- Four earthed M16 steel rods tie the upper and lower core clamps of a dry-type transformer together. They pass between the high-voltage coils. This part covers the bare rod there.
- Datum: the rod's axis, upright. The clamps' facing flanges are 1000 mm apart, with an 18 mm hole for the rod in each.
- The axes of the two nearest coils are each 316 mm away; the coils' radius is 258 mm.
- Bare high-voltage metal in this unit is kept 75 mm from earth. The coil's surface is insulated, but stands closer than that to the rod.
- The part carries no working load. It must stay in place without attention.
- Surroundings: warm air rising beside the coils, indoors.
- 400 a year.

From coil to rod there are only 316 − 258 − 8 = 50 mm, less than the 75 mm kept from bare high-voltage metal. The coil has its own insulation, and the sleeve adds a second solid layer on the earthed side.

It is a length of pultruded glass-fibre tube, sawn to size. The tube insulates and is stiff enough to stand by itself over a metre.

The bore is 17 mm, so the rod slides through with 0.5 mm to spare all round. The wall is 2.5 mm, which makes the outside 22 mm and still leaves 47 mm of air to the coil.

At 997 ± 1 mm long, it covers the rod from flange to flange, less 2 to 4 mm of play. Being wider than the 18 mm holes, it cannot slip into either clamp, so the rod and the two flanges hold it with no clip or glue.

The flanges are 1000 mm apart, and a tube of that full length would have no play: sawn a little long, it would not go in between them. The 2 to 4 mm of rod that the shorter tube leaves bare are at the upper flange, over 85 mm above the top of the coils.

CAD program (CadQuery, mm):

```python
"""Tie rod sleeve. Insulates its rod from the coils."""

import cadquery as cq

FRAME_T = 3
BEAM_H = 90
PAD_T = 12
FOOT_H = 60
CLAMP_H = 250
SLEEVE_D = 22
SLEEVE_WALL = 2.5
SLEEVE_PLAY = 3  # in length, between the flanges; the tube is sawn to within 1
COIL_H = 850
HEADROOM = 90
BLOCK_H = 60
BEAM_TOP = FRAME_T + BEAM_H
FOOT_TOP = BEAM_TOP + PAD_T + FOOT_H
BOTTOM_YOKE_Z = FOOT_TOP + CLAMP_H / 2
COIL_Z = FOOT_TOP + CLAMP_H + BLOCK_H
COIL_TOP = COIL_Z + COIL_H
TOP_YOKE_Z = COIL_TOP + HEADROOM + CLAMP_H / 2
YOKE_PITCH = TOP_YOKE_Z - BOTTOM_YOKE_Z
radius = SLEEVE_D / 2
wall = SLEEVE_WALL
length = YOKE_PITCH - CLAMP_H - SLEEVE_PLAY

result = cq.Workplane("XY").circle(radius).circle(radius - wall).extrude(length)
```
